Behind a drone's two decks, this right-hand beam carries the battery, a tank seat and a rear leg. Outdoors, in spray mist; 4,000 a year.

Datum: x outboard from the battery bay's side, y rearward from where that side turns, z up from the lower deck's inner face. In mm:

- Decks: inner faces at z 0 and 50; M5 screws at (x, y) (33, −79) and (31, −102) in both.
- Tank seat: M4 at (18.5, −23), base at z 50; 113 N.
- Battery guide: M4 at y 59, z 30 and 48; 64 N.
- Leg socket, outboard: M5 at (y, z) (83, 18), (128, 40), (102, −20), (147, 1.5).
- Cross member: 4 mm rivets at y 17 and 30, z 21.
- Cable duct: rivets 52 and 92 ahead of the turn, z 34, on a face running 9° outward.
- A 5 mm plate is riveted across the turn, outboard. It shares the cross member's rivets and has seven more of 4 mm: behind the turn at (y, z) (14, 38), (37, 44), (37, 2); on the turned face 10 ahead at z 13 and 37, and 37 ahead at z 26 and 37.
- Landing: 250 N upward, 91 behind the turn. A panel across the bay's rear takes the leg's sideways twist.

All the interfaces lie on a few flat faces, so one blank of 2.5 mm 5052-H32, laser-cut and bent, joins them. This alloy bends well in that temper; anodising protects it.

The rear half stands upright beside the battery and drops low enough to take all four leg bolts. The front half turns 9° outward. Its web is 40 mm high, and flanges at top and bottom turn outboard to lie against the decks. They carry pressed nuts for the deck screws, and the upper one also the tank seat's.

These flanges stop 8 mm ahead of the turn, since they can't be folded across it. That makes the turn the weak place. On landing, 250 N × 101 mm gives 25 N m at the first rivet row ahead of it. The web alone would see about 49 MPa there; the riveted plate lowers that.

A short outward flange stiffens the free upper edge beside the battery.

The model, in build123d:

```python
"""Side beam right, in the whole drone's coordinates: the brief's datum lies at (102, 128, 272), with the axes the same way round."""

import math
from collections import namedtuple
from functools import cache
from build123d import *

ADD = Mode.ADD
CUT = Mode.SUBTRACT
X, Y, Z = Vector(1, 0, 0), Vector(0, 1, 0), Vector(0, 0, 1)
SHEET = 2.5  # thickness of the beam and the decks; also the inner bend radius
CLEAR = {3: 3.4, 4: 4.5, 5: 5.5, 6: 6.6}  # clearance holes, ISO 273 medium
CLINCH_HOLE = {3: 4.2, 4: 5.4, 5: 6.4}
RIVET_HOLE = 4.1
MOTOR_XY = 551
ARM_Z = 297
FRONT_SWEEP, REAR_SWEEP = 36, 55
FRONT_REACH, REAR_REACH = 500, 640  # motor axis to the deck's edge
DECK_GAP = 50
DECK_LOW, DECK_HIGH = ARM_Z - DECK_GAP / 2, ARM_Z + DECK_GAP / 2  # inner faces
DECK_UNDER = DECK_LOW - SHEET
REAR_SEAT = (120.5, 105)
BAY_HALF = 102
BAY_RIM = 360
BEAM_KINK_Y, BEAM_KINK = 128, 9
BEAM_BOLTS = [(135, 49), (133, 26)]
DOUBLER_REAR_RIVETS, DOUBLER_FRONT_RIVETS = [(142, 310), (165, 316), (165, 274)], [(-62, -3), (-62, 21), (-35, 10), (-35, 21)]  # the front ones from the duct's middle
GUIDE_AT = (187, 292)
GUIDE_SCREWS = [(0, 10), (0, 28)]
CROSS_RIVETS = [(145, 293), (158, 293)]
DUCT_RIVETS = [(-20, 18), (20, 18)]
FRONT_LEG_X = -22  # from the deck's edge
REAR_LEG_AT, REAR_LEG_RAKE = (228, 312), 26
REAR_LEG_BOLTS = [(x, y) for x in (12, 55) for y in (-25, 25)]
Arm = namedtuple("Arm", "name side rear at reach sense")  # sense: 1 turns anticlockwise from above


def arm_frame(side, rear):
    heading = REAR_SWEEP if rear else -FRONT_SWEEP
    at = Location((side * MOTOR_XY, MOTOR_XY if rear else -MOTOR_XY, ARM_Z), (0, 0, heading if side > 0 else 180 - heading))
    name = ("rear " if rear else "front ") + ("right" if side > 0 else "left")
    return Arm(name, side, rear, at, REAR_REACH if rear else FRONT_REACH, -side if rear else side)


def spot(frame, *point):
    return (frame * Pos(*point)).position


def root_frame(arm):
    return arm.at * Pos(-arm.reach, 0, 0)


def leg_socket_frame(side, rear):
    """The socket's flange lies on z = 0, and the leg leans toward x."""
    if rear:
        return Plane((side * (BAY_HALF + SHEET), *REAR_LEG_AT), x_dir=(-Z).rotate(Axis.X, REAR_LEG_RAKE), z_dir=X * side).location
    return root_frame(arm_frame(side, False)) * Location((FRONT_LEG_X, 0, DECK_UNDER - ARM_Z), (180, 0, 0))


def duct_frame(side):
    """On the inner face of a side beam's front half: x along it, y up, z toward the tank."""
    bend = Location((side * (BAY_HALF + 2 * SHEET), BEAM_KINK_Y, 288), (0, 0, side * BEAM_KINK))
    return bend * Plane((-side * 2 * SHEET, -72, 0), x_dir=Y * -side, z_dir=X * -side).location


def guide_frame(side):
    """On the inner face of a side beam's rear half: y up, z toward the battery."""
    return Plane((side * BAY_HALF, *GUIDE_AT), x_dir=Y * -side, z_dir=X * -side).location


Bore = namedtuple("Bore", "at along d depth tapped", defaults=[False])


def corner_arc(before, corner, after, radius):
    """Start, middle and end of the arc that rounds a corner."""
    a, b = (before - corner).normalized(), (after - corner).normalized()
    half = math.radians(a.get_angle(b)) / 2
    setback = radius / math.tan(half)
    return corner + a * setback, corner + (a + b).normalized() * (radius / math.sin(half) - radius), corner + b * setback


def outline(points, radius=0):
    """A sketch through corners (x, y) or (x, y, radius)."""
    corners, runs, edges = [Vector(*p[:2]) for p in points], [], []
    for k, p in enumerate(points):
        r = p[2] if len(p) > 2 else radius
        runs.append(corner_arc(corners[k - 1], corners[k], corners[(k + 1) % len(points)], r) if r else (corners[k],))
    for last, run in zip(runs[-1:] + runs, runs):
        if (run[0] - last[-1]).length > 1e-6:
            edges.append(Edge.make_line(last[-1], run[0]))
        if len(run) > 1:
            edges.append(Edge.make_three_point_arc(*run))
    face = Face(Wire(edges))
    return face if face.normal_at().Z > 0 else outline(points[::-1], radius)


def span(x0, x1, y0, y1, radius=0):
    return outline([(x0, y0), (x1, y0), (x1, y1), (x0, y1)], radius)


def prism(sketch, z0, z1, draft=0):
    """The sketch drawn from z0 to z1, narrowing by draft on the way."""
    rise = Z * abs(z1 - z0)
    solid = Solid.extrude_taper(sketch, rise, draft) if draft else Solid.extrude(sketch, rise)
    return Pos(0, 0, z0) * (solid if z1 > z0 else solid.mirror(Plane.XY))


def pad(sketches, z0, z1, draft=0, on=Plane.XY, mode=ADD):
    """Extrudes one sketch, or a list of them, from z0 to z1 above a plane."""
    add([on.location * prism(s, z0, z1, draft) for s in (sketches if isinstance(sketches, list) else [sketches])], mode=mode)


def posts(points, d, z0, z1, draft=0, on=Plane.XY, mode=ADD):
    """Round bosses or holes, d across at z0, narrowing by draft toward z1."""
    height = abs(z1 - z0)
    planes = [Plane((*p, z0), x_dir=X, z_dir=Z * (z1 - z0)) for p in points]
    tip = d / 2 - height * math.tan(math.radians(draft))
    add([on.location * (Solid.make_cone(d / 2, tip, height, p) if draft else Solid.make_cylinder(d / 2, height, p)) for p in planes], mode=mode)


def drill(bores):
    for d in sorted({b.d for b in bores}):
        add([Solid.make_cylinder(d / 2, b.depth + 0.2, Plane(Vector(b.at), z_dir=b.along).offset(-0.2)) for b in bores if b.d == d], mode=CUT)


def bend(on, start, end, angle, thick=SHEET):
    """Bends the sheet that lies on a plane along its edge start to end, which has the sheet on its right. Gives the flange's plane: x along the edge, y away from it."""
    a, b = on.from_local_coords(start), on.from_local_coords(end)
    edge = Plane(a, x_dir=b - a, z_dir=on.z_dir)
    centre = 2 * thick if angle > 0 else -thick
    section = edge.location * Plane.XZ.location * span(0, (b - a).length, 0, thick)
    revolve(section, Axis(a + on.z_dir * centre, (b - a) * angle), abs(angle))
    return Plane(edge.location * Pos(0, 0, centre) * Rot(angle, 0, 0) * Pos(0, 0, -centre))


def panel(on, points, thick=SHEET):
    pad(outline(points), 0, thick, on=on)


def rear_leg_bolts(side):
    return [spot(leg_socket_frame(side, True), *p) for p in REAR_LEG_BOLTS]


@cache
def make_side_beam_right():
    wall = Plane.YZ.offset(BAY_HALF)
    low, high, rim, length = DECK_LOW + 2 * SHEET, DECK_HIGH - 2 * SHEET, BAY_RIM - 2 * SHEET, 116
    tongue = [(0, 0), (0, 15, 2), (10, 23, 3), (46, 23, 3), (60, 12, 6), (72, 12, 6), (80, 20, 4), (length - 8, 20, 5), (length - 8, 0)]  # from the beam's front end
    with BuildPart() as beam:
        panel(wall, [(BEAM_KINK_Y, low), (BEAM_KINK_Y + 7, low), (150, 252, 10), (250, 225, 8), (296, 252, 8), (244, rim - 4, 3), (236, rim - 4), (236, rim), (170, rim), (170, rim - 4), (152, rim - 12, 10), (BEAM_KINK_Y + 7, high), (BEAM_KINK_Y, high)])
        panel(bend(wall, (170, rim), (236, rim), 90), [(0, 0), (66, 0), (66, 9, 4), (0, 9, 7)])
        front = bend(wall, (BEAM_KINK_Y, low), (BEAM_KINK_Y, high), BEAM_KINK)
        panel(front, [(0, 0), (high - low, 0), (high - low, length), (0, length)])
        panel(bend(front, (high - low, length), (high - low, 8), 90), tongue)
        panel(bend(front, (0, 8), (0, length), 90), [(length - 8 - p[0], *p[1:]) for p in tongue])
        posts(BEAM_BOLTS, CLINCH_HOLE[5], DECK_LOW, DECK_HIGH, mode=CUT)
        posts([REAR_SEAT], CLINCH_HOLE[4], ARM_Z, DECK_HIGH, mode=CUT)
        posts(GUIDE_SCREWS, CLINCH_HOLE[4], 0, -SHEET, on=Plane(guide_frame(1)), mode=CUT)
        posts(CROSS_RIVETS + DOUBLER_REAR_RIVETS, RIVET_HOLE, 0, SHEET, on=wall, mode=CUT)
        posts(DUCT_RIVETS + DOUBLER_FRONT_RIVETS, RIVET_HOLE, 1, -SHEET - 1, on=Plane(duct_frame(1)), mode=CUT)
        drill([Bore(at, -X, CLEAR[5], SHEET) for at in rear_leg_bolts(1)])
    return beam.part


result = make_side_beam_right()
```
